- Closes the back of a serving robot's column, from the base's deck up to a turning neck.
- Datum: the pan axis at deck height; y to the back.
- The deck has an opening for the column, 0.5 mm clear of the cover all round. At the seam the base's front edge slopes away, and its surface lies about 10 mm below the deck.
- The front cover meets it on the plane y = 0. There its half-width is about 55 mm at the deck and 73 at the top.
- The front cover has screw bosses, 6.2 mm across, whose tips lie at x = ±53, y = -26, height 54, and x = ±44, y = -20, height 14.
- Inside stands a fixed bearing housing of about 35 mm radius, up to height 39.
- The neck's foot turns at height 85.6.
- Beside it, a ball hopper begins about 100 mm behind the axis.
- No fastener may show from the front. Hands will grip the column to lift 5 kg.
- Indoors; 3,000 a year.

The visible shape follows the front cover's edge, flaring to 73 mm, and swells about 74 mm to the back at the top, clear of the hopper. It is an ABS moulding of 2.4 mm, parted at the seam.

Screws go in from behind. The front bosses end ahead of the seam, so four deep wells reach forward across it. Each has a 6.6 mm bore for head and driver, a 2 mm floor under the head, and a rim that centres the boss. That also lines up the two covers.

A gripping hand would push the thin wall in, so a level rib, 27 mm above the deck, bears on the bearing housing. The top ends 0.6 mm under the neck, with its outer edge rounded to 1.2 mm. The lower edge dips 3 mm below the deck's surface, and 12 mm at the seam, which hides the joint. Both rims have draft.

CAD program (FreeCAD, mm):

```python
"""Column back cover. z = 0 is the table, 133 below the deck."""

import math
import FreeCAD as App
import Part
from FreeCAD import Vector

X, Y, Z = Vector(1, 0, 0), Vector(0, 1, 0), Vector(0, 0, 1)
WALL = 2.4
DRAFT = 0.7
LEAN = math.tan(math.radians(DRAFT))
RIB_COVE = WALL / 4
TINY, SMALL, MEDIUM, LARGE = 1.8, 2.2, 2.9, 3.5  # thread-forming screws, ISO 7049
BOSS = {TINY: 4.2, SMALL: 4.8, MEDIUM: 6.2, LARGE: 7.2}
WELL = {SMALL: 4.9, MEDIUM: 6.6, LARGE: 7.8}
WELL_WALL, WELL_FLOOR = 1.6, 2
BASE_ROWS = [(0, 180, -9, 301, 42), (123, 166, -3, 295, 38), (133, 150, 5, 287, 30)]
DECK = BASE_ROWS[-1][0]
COLUMN_ROWS = [(8, 43, 62, 52), (28, 44, 64, 53), (48, 45, 66, 54), (68, 46, 68, 55), (88, 47, 69, 56), (108, 50, 70, 57),
               (128, 53, 71, 59), (148, 59, 72, 63), (168, 67, 73, 69), (188, 71.5, 74, 73), (208, 73, 74, 74), (228, 73.5, 74.5, 74.5)]
COLUMN_TOP = 218
COLUMN_RIB = 160
COLUMN_EDGE = 1.2
COLUMN_SCREWS = [Vector(53, -26, 187), Vector(-53, -26, 187), Vector(44, -20, 147), Vector(-44, -20, 147)]
SEAT = 32.5
BEARING_W = 7
PAN_BEARINGS = (119, 165)


def rod(at, way, d, length):
    return Part.makeCylinder(d / 2, length, at, way)


def boss(tip, way, d, length):
    """A drafted boss, d at its tip, that widens along the way to its root."""
    return Part.makeCone(d / 2, d / 2 + length * LEAN, length, tip, way)


def blade(tip, way, across, width, thick, length, spread=0):
    """A drafted rib, width x thick at its tip, that grows along the way to its root."""
    def outline(centre, w, t):
        u, v = across * (w / 2), way.cross(across) * (t / 2)
        return Part.makePolygon([centre - u - v, centre + u - v, centre + u + v, centre - u + v, centre - u - v])

    grow = 2 * length * LEAN
    return Part.makeLoft([outline(tip, width, thick), outline(tip + way * length, width + grow + spread, thick + grow)], True, True)


def well(end, way, screw, length, wall=WELL_WALL):
    """The outside of a sunk screw seat that ends on another piece's boss."""
    return boss(end, way, WELL[screw] + 2 * wall, length)


def well_bore(end, way, screw, length, floor=WELL_FLOOR):
    return [boss(end + way * floor, way, WELL[screw], length), rod(end, way, screw + 0.3, floor)]


def socket_ring(end, way, screw):
    """The rim on a well's end that centres the boss."""
    outer = WELL[screw] / 2 + WELL_WALL
    rim = Part.makeCone(outer, outer - 0.1, 1.5, end, way)
    return rim.cut(Part.makeCone(BOSS[screw] / 2 + 0.15, BOSS[screw] / 2 + 0.5, 1.5, end, way))


def faired(rows):
    """Two rows to each step, on the smooth curve that the given ones guide."""
    before, after = [[2 * a - b for a, b in zip(*pair)] for pair in (rows[:2], rows[:-3:-1])]
    guide = [before, *rows, after]
    weights = ((1 / 6, 4 / 6, 1 / 6, 0), (1 / 48, 23 / 48, 23 / 48, 1 / 48))
    return [[sum(w * v for w, v in zip(weight, column)) for column in zip(*guide[k:k + 4])] for k in range(len(rows) - 1) for weight in weights] + [rows[-1]]


def column_body(inset=0):
    """The column's body for the back cover."""
    sections, rows = [], faired(COLUMN_ROWS)
    for k, (z, width, front, back) in enumerate(rows):
        low, high = rows[max(k - 1, 0)], rows[min(k + 1, len(rows) - 1)]
        slope = (high[1] - low[1]) / (high[0] - low[0])
        ellipse = Part.Ellipse(Vector(0, inset - back, z), Vector(width - inset * math.hypot(1, slope), 0, z), Vector(0, 0, z))
        sections.append(Part.Wire([ellipse.toShape()]))
    return Part.makeLoft(sections, True, False, False, 8)


def column_span():
    """The half space of a cover, between rims that have draft."""
    points = [(0, BASE_ROWS[1][0] - 2), (14, DECK - 3), (100, DECK - 3 + 86 * LEAN), (100, COLUMN_TOP - 100 * LEAN), (0, COLUMN_TOP)]
    outline = Part.makePolygon([Vector(-100, y, z) for y, z in points + points[:1]])
    return Part.Face(outline).extrude(X * 200)


def column_rim(cover):
    """The outer edge of a cover's top."""
    top = max(cover.Faces, key=lambda f: f.CenterOfMass.z)
    return max(top.Edges, key=lambda e: e.Length)


def column_rib():
    """The rib with which a cover bears on the pan housing."""
    return blade(Vector(0, 30, COLUMN_RIB), Y, X, 22, 1.3, 50, 14)


def pan_housing_outside():
    return boss(Vector(0, 0, PAN_BEARINGS[1] + BEARING_W), -Z, 2 * (SEAT + 2.2), PAN_BEARINGS[1] + BEARING_W - PAN_BEARINGS[0])


wells = [well(p, Y, MEDIUM, 100) for p in COLUMN_SCREWS]
rings = [socket_ring(p, -Y, MEDIUM) for p in COLUMN_SCREWS]
fittings = column_rib().multiFuse(wells + rings)
fittings = fittings.common(column_body(WALL / 2))
fittings = fittings.cut(pan_housing_outside())

cover = column_body().cut(column_body(WALL))
cover = cover.common(column_span())
cover = cover.makeFillet(COLUMN_EDGE, [column_rim(cover)])
cover = cover.fuse(fittings).removeSplitter()
# the rib's root on the inside of the wall
root = [e for e in cover.Edges if abs(e.CenterOfMass.z - COLUMN_RIB) < 2 and e.CenterOfMass.y > 55]
cover = cover.makeFillet(RIB_COVE, root)
cover = cover.cut([bore for p in COLUMN_SCREWS for bore in well_bore(p, Y, MEDIUM, 100)])

result = cover
Part.show(result)
```
